This part closes a vacuum pump's inlet for the journey and holds the copper tube through which the pump is evacuated. Measure depths from the mating face.

- It seals on a copper gasket, 48.15 x 37 x 2 mm, with a CF40 knife: 41.9 mm across, tip 0.65 mm deep, outer flank 20°. The facing knife is alike, and the faces stop 0.3 mm apart.
- A separate bolt ring clamps it. The ring has a 48.3 mm bore to 7.5 mm deep, then a 43 mm bore to its back at 12.7 mm. It is put on from behind and may be up to 0.5 mm off centre at first.
- The copper tube is 16 mm outside and 13 mm inside. It needs 6 mm of hold, a leak-tight joint and a free passage.
- Outside is 1 bar, inside 1e-11 mbar, with a bake at 350 °C.
- We make 1,500 a year, on lathes that can't cut face grooves. We have a vacuum furnace.

The part must carry a knife edge and a copper tube, both tight at 350 °C. I turn it from 304, which expands almost like copper, so the gap round the tube hardly changes in the brazing furnace.

The head is 48.2 mm across. Nothing stands outside the knife, so a normal turning tool reaches both flanks. Each tip bites (2 - 0.3 - 2 x 0.65) / 2 = 0.2 mm into the gasket.

The tube sits in a socket of 16.1 mm, 6 mm deep, and rests on a shoulder. In a head only 7.5 mm thick, that socket would leave 0.3 mm of metal under the 1.2 mm deep recess. A stem of 42 mm therefore fills the bolt ring's bore to its back at 12.7 mm, and 5.5 mm remains. The 13 mm hole continues the tube's bore without a step.

The head's back edge tapers by 0.6 mm over 2 mm, enough to catch a bolt ring that is 0.5 mm off centre.

CAD program (OpenSCAD, mm):

```openscad
// Blank insert.

$fn = 96;

// CF40
thick = 12.7;
recess = 48.3;
knife = 41.9;
tube = 42;
seat = 7.5;
lead = 0.6;

knife_tip = 0.65;
knife_floor = 1.2;
knife_back = 0.2;
knife_angle = 20;
lead_l = 2;  // the taper that leads a bolt ring onto its insert
seat_play = 0.1;
pinch_d = 16;
pinch_wall = 1.5;
pinch_seat = 6;
braze_gap = 0.1;  // on the diameter

eps = 0.01;

// The sealing face as [r, z], from the floor over the knife edge to the recess wall.
root = knife_tip + (recess - knife) / 2 * tan(knife_angle);
knife_line = [
    [knife / 2 - knife_back, -knife_floor],
    [knife / 2, -knife_tip],
    [recess / 2, -root]
];

module knife_recess() {
    rotate_extrude()
        polygon(concat(
            [[0, eps], [0, -knife_floor]],
            knife_line,
            [[recess / 2, eps]]
        ));
}

module head() {
    r = (recess - seat_play) / 2;
    rotate_extrude()
        polygon([
            [0, -seat],
            [r - lead, -seat],
            [r, -seat + lead_l],
            [r, 0],
            [0, 0]
        ]);
}

// A head with the knife edge, and a stem behind it, 42 mm across (tube, not the copper tube); the mating face is z = 0.
module knife_insert(length) {
    difference() {
        union() {
            head();
            translate([0, 0, -length])
                cylinder(h = length, d = tube);
        }
        knife_recess();
    }
}

// Apart from its bolt ring, so that the turning tool reaches the knife
difference() {
    knife_insert(thick);
    translate([0, 0, -thick - eps])
        cylinder(h = thick + 2 * eps, r = pinch_d / 2 - pinch_wall);
    translate([0, 0, -thick - eps])
        cylinder(h = pinch_seat + eps, d = pinch_d + braze_gap);
}
```
